Design the member that joins a removable deck to the side wall of a small outdoor vehicle; 600 are needed a year. Dimensions are from the tub's centre and its top edge. The 3 mm steel wall has its inner face 82 mm out, with clearance holes for M2.5 screws 4 mm below the top, at 48 and 144 mm either way along the tub. These screws reach 5 mm past the wall. The deck's M2.5 screws come down 79 mm out, at 0 and 79.5 mm either way, and reach 5 mm below the top. End lips begin at 153 mm, and a cable clip lies 8.8 mm below the top. The gearmotors pass through the wall 118.5 mm either way along the tub, and rise to 8.5 mm below the top. At worst the full payload of 177 N bears on one deck screw.

The member needs threads in two directions and little else, so a square bar does the job without a fold or a weld. I choose 8 mm: it clears the gearmotors by 0.5 mm and the cable clip by 0.8 mm, and puts the side screws on its middle. At 304 mm long it stops 1 mm short of each end lip.

The worst load is at the middle deck screw, halfway between side screws 96 mm apart. 177 x 96/4 N mm on a section less its 2.5 mm hole, 5.5 x 8²/6 mm³, gives 72 MPa. 6061-T6 carries that easily and weighs 52 g a bar, about a third of steel. Both screw rows get 5 mm of thread, two diameters.

The deck holes lie 1 mm outward of the centre line and leave 1.75 mm of wall. The two rows never share a position along the bar, so no holes cross. The bar is sawn, then drilled and tapped in a jig.

The part in build123d (millimetres):

```python
"""Rail. The origin is the bar's middle, 78 mm out from the tub's centre and 4 mm below its top edge; +x points to the wall and +z up."""

from build123d import *

TUB_W = 170
SIDE_T = 3
PAN_W = TUB_W - 2 * SIDE_T
RAIL, RAIL_L = 8, 304  # square bars that take the deck's screws
RAIL_X = (PAN_W - RAIL) / 2
RAIL_PITCH = 96
RAIL_SCREWS = [RAIL_PITCH * k for k in (-1.5, -0.5, 0.5, 1.5)]
DECK_SCREW_X, DECK_PITCH = 79, 79.5
DECK_SCREW_Y = 2 * DECK_PITCH
DECK_SCREWS = [(s * DECK_SCREW_X, k * DECK_PITCH) for s in (-1, 1) for k in range(-2, 3)] + [(0, s * DECK_SCREW_Y) for s in (-1, 1)]
M2_5 = 2.5
RAIL_TAPS = [y for x, y in DECK_SCREWS if x > 0 and abs(y) < DECK_SCREW_Y]

with BuildPart() as rail:
    Box(RAIL, RAIL_L, RAIL)
    with Locations(*[(DECK_SCREW_X - RAIL_X, y, RAIL / 2) for y in RAIL_TAPS]):
        Hole(M2_5 / 2)
    with Locations(*[Location((RAIL / 2, y, 0), (0, 90, 0)) for y in RAIL_SCREWS]):
        Hole(M2_5 / 2)

result = rail.part
```
